Design the fixed anchor for a breaker's opening spring. The spring hangs on an M8 eye bolt, whose nut sits on top of your part and draws the spring tight at assembly.

The bolt's axis is vertical, 33 mm from the face of a 6 mm steel frame plate. The pull is downward: 530 N with the breaker open, 1,000 N closed, repeated for at least 10,000 operations. As the spring's lower end moves, its line leans by up to 4 degrees, so the bolt needs a little freedom.

Measured along the plate from the bolt's axis, a solenoid stands 13 mm to the front and a lever's hub 13 mm to the rear. We build 2,000 a year, for indoor cabinets.

This is a short cantilever: 1,000 N at 33 mm gives 33 N m at the plate. A flat bar welded on by its end is enough, so it is cut by laser from 12 mm S235 and drilled.

Width is limited to 26 mm by the solenoid and the hub. At 22 mm the bracket keeps 2 mm clear on both sides. The solenoid lies against the plate, so there is no room for a fillet on the bracket's sides: it is welded along its top and bottom edges only. With a 4 mm throat, each weld carries 33,000 / 12 = 2,750 N on 22 x 4 mm, or 31 MPa. The bending stress at the root is 33,000 / (22 x 12² / 6) = 63 MPa, low enough for repeated loading of a welded joint in mild steel.

The hole is 9 mm for the 8 mm bolt, which leaves room for a lean of 4 degrees. Under load, though, the flat nut holds the bolt upright, and the spring's hook turns in the eye instead. With the eye 36 mm below the nut's seat, the bolt bears 1,000 x sin 4° x 36 = 2,500 N mm of bending, or 95 MPa in the core of its thread, which a bolt of class 8.8 stands for 10,000 operations. The bar ends 11 mm beyond the hole's centre, and its two free corners are rounded to 6 mm.

The model, in FreeCAD:

```python
"""Spring bracket. Its origin is the hole for the eye bolt."""

import FreeCAD as App
import Part
from FreeCAD import Vector

PLATE_T = 6
OUT_IN = 132
OUT_OUT = OUT_IN + PLATE_T
DAMPER_BLOCK_T = 12
OPENING_SPRING_X = 171
EYE_BRACKET_W = 22
CLEARANCE = {3: 3.4, 4: 4.5, 5: 5.5, 6: 6.6, 8: 9, 10: 11, 12: 13.5}  # holes for screws, ISO 273 medium

half, root = EYE_BRACKET_W / 2, OUT_OUT - OPENING_SPRING_X
part = Part.makeBox(half - root, EYE_BRACKET_W, DAMPER_BLOCK_T, Vector(root, -half, 0))
corners = [e for e in part.Edges
           if e.CenterOfMass.x > half - 0.01 and abs(e.CenterOfMass.y) > half - 0.01]
part = part.makeFillet(6, corners)
part = part.cut(Part.makeCylinder(CLEARANCE[8] / 2, DAMPER_BLOCK_T + 2, Vector(0, 0, -1)))

result = part
Part.show(result)
```
